Dies of up to 12 t slide on and off a transfer cart over two greased tracks. Design the running surface for one track.

- It lies on a steel rail 2,275 mm long and 101.6 mm wide.
- The rail has four M6 threads on its centreline, at 55, 777, 1,498 and 2,220 mm from the rear end.
- Nothing may stand above the surface: dies and a pusher with bronze feet pass over all of it.
- Dies return from the press over the front end and may arrive slightly low.
- Half the die's weight, 59 kN, rests on each track.
- Grease must stay under a die for the full stroke, or friction doubles.
- It must be replaceable without cutting or welding.
- 10 a year.

A die's hard sole scrapes along this face, so the strip is wear steel of 450 HB, 9.5 mm thick. That is deep enough to sink an M6 countersunk head fully. It covers the whole rail and is cut from plate, then milled and drilled.

The screw holes are 7 mm, not a close fit, because the outer two lie 2,165 mm apart and both parts carry length errors. The countersinks allow for that play: they are 15 mm across, which sinks a centred full-size head by 0.78 mm and keeps one that is 0.5 mm off centre 0.28 mm below the surface. At 13.44 mm they would hold a full-size head just flush, and a screw 0.5 mm off centre would ride up the 90° cone and stand 0.5 mm above the surface, in the way of dies and pusher.

At the front the top edge is milled back 16.5 mm over the full thickness. This makes a 30° ramp that lifts an incoming die instead of catching it.

Three grease grooves run along the middle, 6.35 mm wide and 1 mm deep. Each stops short of the screws on either side, so grease isn't lost into the holes.

The model, in FreeCAD:

```python
"""Inner strip."""

import math
import FreeCAD as App
import Part
from FreeCAD import Vector

NOSE_X = 1190
RAIL_W = 101.6
INNER_RAIL_X = -1085
INNER_RAIL_L = NOSE_X - INNER_RAIL_X
STRIP_T, STRIP_END, STRIP_SCREWS, GREASE_W, GREASE_DEPTH = 9.525, 55, 4, 6.35, 1
STRIP_HOLE = 7  # ISO 273 coarse for M6, as the end screws lie up to 2165 apart
STRIP_SINK = 15  # keeps a 13.44 head below the surface, even 0.5 off centre
STRIP_BEVEL = 60  # leads the die in from the press
STRIP_RAMP = STRIP_T * math.tan(math.radians(STRIP_BEVEL))


def countersunk(sink, hole, top, points):
    """Holes for ISO 10642 screws."""
    depth = (sink - hole) / 2  # 90 degree countersink
    holes = []
    for x, y in points:
        shank = Part.makeCylinder(hole / 2, STRIP_T - depth + 1, Vector(x, y, top - STRIP_T - 1))
        head = Part.makeCone(hole / 2, sink / 2, depth, Vector(x, y, top - depth))
        holes.append(shank.fuse(head))
    return holes


def key_outline(width, length, x, z):
    r = width / 2
    s = length / 2 - r
    a, b = Vector(x - s, -r, z), Vector(x + s, -r, z)
    c, d = Vector(x + s, r, z), Vector(x - s, r, z)
    return Part.Face(Part.Wire([
        Part.LineSegment(a, b).toShape(),
        Part.Arc(b, Vector(x + s + r, 0, z), c).toShape(),
        Part.LineSegment(c, d).toShape(),
        Part.Arc(d, Vector(x - s - r, 0, z), a).toShape(),
    ]))


def strip_screws(length):
    return [STRIP_END + k * (length - 2 * STRIP_END) / (STRIP_SCREWS - 1) for k in range(STRIP_SCREWS)]


def grease_grooves(length):
    """From and to, between the screws."""
    screws = strip_screws(length)
    return [(a + 25, b - 25) for a, b in zip(screws, screws[1:])]


length = INNER_RAIL_L
grooves = grease_grooves(INNER_RAIL_L)

top = STRIP_T / 2
corners = [(0, -top), (length, -top), (length - STRIP_RAMP, top), (0, top)]
profile = Part.makePolygon([Vector(x, -RAIL_W / 2, z) for x, z in corners + corners[:1]])
strip = Part.Face(profile).extrude(Vector(0, RAIL_W, 0))

cuts = countersunk(STRIP_SINK, STRIP_HOLE, top, [(x, 0) for x in strip_screws(length)])
for a, b in grooves:
    groove = key_outline(GREASE_W, b - a + GREASE_W, (a + b) / 2, top - GREASE_DEPTH)
    cuts.append(groove.extrude(Vector(0, 0, GREASE_DEPTH)))

result = strip.cut(cuts).removeSplitter()
Part.show(result)
```
